Design the housing for one wheel's motor and gears; the same part must serve left and right. Datum: the axle's centre at the housing's inboard face, x along the robot, y up, z outboard, in mm.

- Inboard at (8.1, 28.7): a 130 motor with a 6 mm nose and M2 holes 6.15 above and below its centre.
- 1.5 mm gear pins at (-1.85, 28.69), (-6.36, 19.82) and (0, 12.5); a 2.5 mm axle at (0, 0). On the pins, in that order, the lowest parts start at z 2.1, 4.8 and 3.4 (an encoder disc under its gear); the axle starts at z 1.1 and its 4 mm collar at z 3.8.
- The largest gear, 20.7 across, is on the axle. Gears end at z 13.6; a lid closes the wheel side.
- A sensor board, 13 wide and 1 thick, stands upright from x 10 to 11, centred on y 12.5.
- Chassis: 4.6 mm posts, bored for 2.3 mm thread-forming screws, ending at y 0, at x ±19.5, z 10.6; a 4 mm peg at x 0, z -2.7, from y 15.7 to 18.7.

Axle torque reaches 0.18 N·m. Keep hair out and grease in. 40,000 a year.

Moulded acetal lets the steel axle run in the case itself, with no bush. The case is a tub 14 mm deep with 1.4 mm walls, about 30 mm wide inside, and it clears the large gear by 0.65 mm.

Bosses on the floor hold the three pins in 1.52 mm bores and set each gear's height. The motor's nose centres in a 6.1 mm hole, with sunk seats for its two screws. Slotted ribs hold the sensor board, and a notch in the rim lets its wires out. Left open, that notch, 8 mm wide and 2.3 mm deep, would let hair in and grease out round the four 0.9 mm wires. So it is filled with neutral-cure silicone across its whole width and depth once the lid is on. Silicone hardly sticks to acetal, so the filling swells a little past the wall inside and out, and its shape holds it; the sensor board is 4 mm further in. Four bosses along the side walls take the lid: two for screws, two for dowels, one of them a long hole so that the pair can't bind.

Outside, two ears stand on the chassis posts. Each has a cup 1.5 mm deep, one of them 0.3 mm longer to allow for the posts' spacing. At 39 mm apart they feel 0.18 / 0.039 = 4.6 N from the axle's torque. A loop with a 4.3 mm hole drops over the peg and steadies the case higher up.

The part in CadQuery (millimetres):

```python
"""Gear case."""

import math
import cadquery as cq

THIN = 1.4
DRAFT = 0.6
SHUT_DRAFT = 3
LEAD_IN = 0.3
PILOT_D = 1.8
CLEAR_D = 2.7
BOSS_D = 4.6
BAY_ROOF = 34.3
WHEEL_D = 40
AXLE_Z = WHEEL_D / 2
HUB_D = 5.4
CASE_Y = 16.7
CASE_HALF = 15
CASE_FOOT = -10.9
CASE_HEAD = 38.2
CASE_DEEP = 14
CASE_SCREWS = ((13.7, 1), (-13.7, 32))
CASE_DOWELS = ((-13.7, 1), (13.7, 32))
DOWEL_D = 2
EAR_X = 19.5
EAR_Z = 10.6
EAR_THICK = 2.2
EAR_CUP = 1.5  # each ear is located by a cup over its post
ROOF_PEG_D = 4  # a peg on the chassis holds the case by a loop, level with its centre of mass
ROOF_PEG_Y = 14
MODULE = 0.5
STAGES = ((10, 30, 0), (10, 30, 63), (9, 30, 131), (10, 40, 90))  # pinion, wheel, bearing of the pinion from the wheel
GEAR_LEVELS = ((2.1, 4.1, 7.1), (4.8, 6.8, 9.8), (7.5, 9.4, 13.6))  # foot of the wheel, its top, top of the pinion
CENTRE_CLOSING = (0.05, 0.05, 0.05, 0)  # the tooth forces part the gears again by their play on the pins
OUTPUT_LEVELS = (5.1, 10.1, 13.6)  # foot of the clutch hub, foot and top of the gear
END_PLAY = 0.15
PIN_D = 1.5
PIN_FEET = (-0.55, -0.55, 0.85)
PIN_BOSS_D = 3.4
RUNNING_PLAY = 0.15
AXLE_D = 2.5
AXLE_FOOT = 1.1
AXLE_COLLAR = (4, 0.8)
ENCODER_FOOT = 3.4
SENSOR_X = 10
SENSOR_WIRE_Z = 12.5
MOTOR_NOSE_D = 6
MOTOR_SCREW_Y = 6.15
MOTOR_SCREW_SEAT = 1
CLUTCH_WASHER = (2.7, 6, 0.5)  # ISO 7089 M2.5
SENSOR_T = 1
SENSOR_HALF = 6.5
WIRE_PITCH = 2


def tan(degrees):
    return math.tan(math.radians(degrees))


def toward(degrees, length=1):
    return length * math.cos(math.radians(degrees)), length * math.sin(math.radians(degrees))


def gear_centres():
    """Motor, three compound gears and axle, in the drive's frame."""
    centres = [(0, 0)]
    for (pinion, wheel, bearing), closing in zip(STAGES[::-1], CENTRE_CLOSING[::-1]):
        dx, dy = toward(bearing, MODULE * (pinion + wheel) / 2 - closing)
        centres = [(centres[0][0] + dx, centres[0][1] + dy)] + centres
    return centres


CENTRES = gear_centres()
MOTOR_AT = CENTRES[0]
SENSOR_Y = CENTRES[3][1]


def post(d, root, tip, at=(0, 0), draft=DRAFT):
    """A round boss or core pin from the level root to the level tip, d across at the tip, with draft."""
    long, foot, way = abs(tip - root), cq.Vector(*at, root), cq.Vector(0, 0, math.copysign(1, tip - root))
    if draft:
        solid = cq.Solid.makeCone(d / 2 + long * tan(draft), d / 2, long, foot, way)
    else:
        solid = cq.Solid.makeCylinder(d / 2, long, foot, way)
    return cq.Workplane(obj=solid)


def pad(xs, ys, root, tip, r=0, draft=DRAFT):
    """A rib, block or pocket from the level root to the level tip, over xs and ys at the tip, with draft and corner radius r."""

    def outline(z, grow):
        sketch = cq.Sketch().rect(abs(xs[1] - xs[0]) + 2 * grow, abs(ys[1] - ys[0]) + 2 * grow)
        if r:
            sketch = sketch.vertices().fillet(r + grow)
        return sketch.moved(cq.Location((sum(xs) / 2, sum(ys) / 2, z)))

    return cq.Workplane().placeSketch(outline(root, abs(tip - root) * tan(draft)), outline(tip, 0)).loft(ruled=True)


def lead_in(d, mouth, way, at=(0, 0)):
    """The chamfer at the mouth of a bore of diameter d, which lies at the level mouth and runs up (1) or down (-1) from there."""
    return cq.Workplane(
        obj=cq.Solid.makeCone(d / 2 + LEAD_IN, d / 2 - 0.1, LEAD_IN + 0.1, cq.Vector(*at, mouth), cq.Vector(0, 0, way))
    )


def both(half, about=0):
    return about - half, about + half


def case_outline(grow, z):
    return (
        cq.Sketch()
        .rect(2 * (CASE_HALF + grow), CASE_HEAD - CASE_FOOT + 2 * grow)
        .vertices("<Y")
        .fillet(10 + grow)
        .reset()
        .vertices(">Y")
        .fillet(5 + grow)
        .reset()
        .moved(cq.Location((0, (CASE_FOOT + CASE_HEAD) / 2, z)))
    )


def case_block(grow, foot):
    """The case's outline from the level foot to the rim, widening upward with the draft."""
    levels = (foot, CASE_DEEP)
    return cq.Workplane().placeSketch(*[case_outline(grow + z * tan(DRAFT), z) for z in levels]).loft(ruled=True)


def wire_notch(beyond=1):
    """The way out for the sensor's wires, filled with silicone once the lid is on."""
    return pad((CASE_HALF - 1, CASE_HALF + THIN + beyond), both(2 * WIRE_PITCH, SENSOR_Y), CASE_DEEP + 1, SENSOR_WIRE_Z - 0.8, draft=SHUT_DRAFT)


def mounting_holes(start):
    """The cups and screw holes of the case's ears, and the hole of its loop; all run along Y from start."""
    holes = post(ROOF_PEG_D + 0.3, -start, AXLE_Z - BAY_ROOF - THIN - EAR_THICK - 0.5, (0, ROOF_PEG_Y - CASE_Y), draft=0)
    for x, long in zip(both(EAR_X), (0.1, 0.4)):
        cup = pad(both(BOSS_D / 2 + long / 2 + 0.01, x), both(BOSS_D / 2 + 0.05, EAR_Z), -start, 0, r=BOSS_D / 2 + 0.04, draft=0)
        holes = holes.union(cup).union(post(CLEAR_D, 0, -EAR_THICK - 0.1, (x, EAR_Z), draft=0))
    return holes.rotate((0, 0, 0), (1, 0, 0), 90)


def make_gear_case():
    seats = (GEAR_LEVELS[0][0], GEAR_LEVELS[1][0], ENCODER_FOOT)
    part = case_block(THIN, 0).cut(case_block(0, THIN))
    # Pin and axle bearings
    for centre, seat, foot in zip(CENTRES[1:4], seats, PIN_FEET):
        part = part.union(post(PIN_BOSS_D, THIN, seat - END_PLAY, centre))
        if foot < 0:
            part = part.union(post(PIN_BOSS_D, 0, foot - 1, centre))
        part = part.cut(post(PIN_D + 0.02, seat, foot, centre, draft=0))
        part = part.cut(lead_in(PIN_D + 0.02, seat - END_PLAY, -1, centre))
    thrust = OUTPUT_LEVELS[0] - CLUTCH_WASHER[2] - AXLE_COLLAR[1] - END_PLAY
    part = (
        part.union(post(HUB_D, THIN, thrust))
        .cut(post(AXLE_D + RUNNING_PLAY, CASE_DEEP, AXLE_FOOT - 0.2, draft=0))
        .cut(lead_in(AXLE_D + RUNNING_PLAY, thrust, -1))
    )
    # Motor seat
    part = part.cut(post(MOTOR_NOSE_D + 0.1, THIN, 0, MOTOR_AT, draft=0)).cut(lead_in(MOTOR_NOSE_D + 0.1, 0, 1, MOTOR_AT))
    for y in both(MOTOR_SCREW_Y, MOTOR_AT[1]):
        screw = (MOTOR_AT[0], y)
        part = part.cut(post(2.3, THIN, 0, screw, draft=0)).cut(post(4.4, THIN, MOTOR_SCREW_SEAT, screw))
    # Guides for the sensor board
    board_x = SENSOR_X + SENSOR_T / 2
    for y in both(SENSOR_HALF + 0.3, SENSOR_Y):
        part = part.union(pad(both(1.7, board_x), both(1, y), THIN, 8.4))
    part = part.cut(pad(both(SENSOR_T / 2 + 0.1, board_x), both(SENSOR_HALF + 0.2, SENSOR_Y), 9, THIN))
    part = part.cut(wire_notch())
    # Bosses for the lid's screws and dowels
    for place in CASE_SCREWS + CASE_DOWELS:
        part = part.union(post(BOSS_D, THIN, CASE_DEEP, place))
    for place in CASE_SCREWS:
        part = part.cut(post(PILOT_D - 0.25, CASE_DEEP, THIN, place))
    near, far = CASE_DOWELS
    part = part.cut(post(DOWEL_D - 0.2, CASE_DEEP, THIN, near))
    slot = pad(both(DOWEL_D / 2 + 0.15), both(DOWEL_D / 2 - 0.1), CASE_DEEP, THIN, r=0.8)
    bearing = math.degrees(math.atan2(far[1] - near[1], far[0] - near[0]))
    part = part.cut(slot.rotate((0, 0, 0), (0, 0, 1), bearing).translate((*far, 0)))
    # Ears that stand on the chassis, one with a round cup and one with a long one, and the loop for the chassis's peg
    lean, loop = (CASE_DEEP - EAR_Z) * tan(DRAFT), BAY_ROOF + THIN + 0.3 - AXLE_Z
    for side in (1, -1):
        part = part.union(
            pad((side * (CASE_HALF + 1), side * (EAR_X + 3.6)), (lean - EAR_CUP, EAR_THICK - lean), CASE_DEEP, 2 * EAR_Z - CASE_DEEP)
        )
    part = part.union(
        pad(both(ROOF_PEG_D / 2 + THIN), (loop, loop + EAR_THICK), 0, ROOF_PEG_Y - CASE_Y - ROOF_PEG_D / 2 - THIN, r=0.5)
    )
    return part.cut(mounting_holes(-EAR_CUP - 0.1))


result = make_gear_case()
```
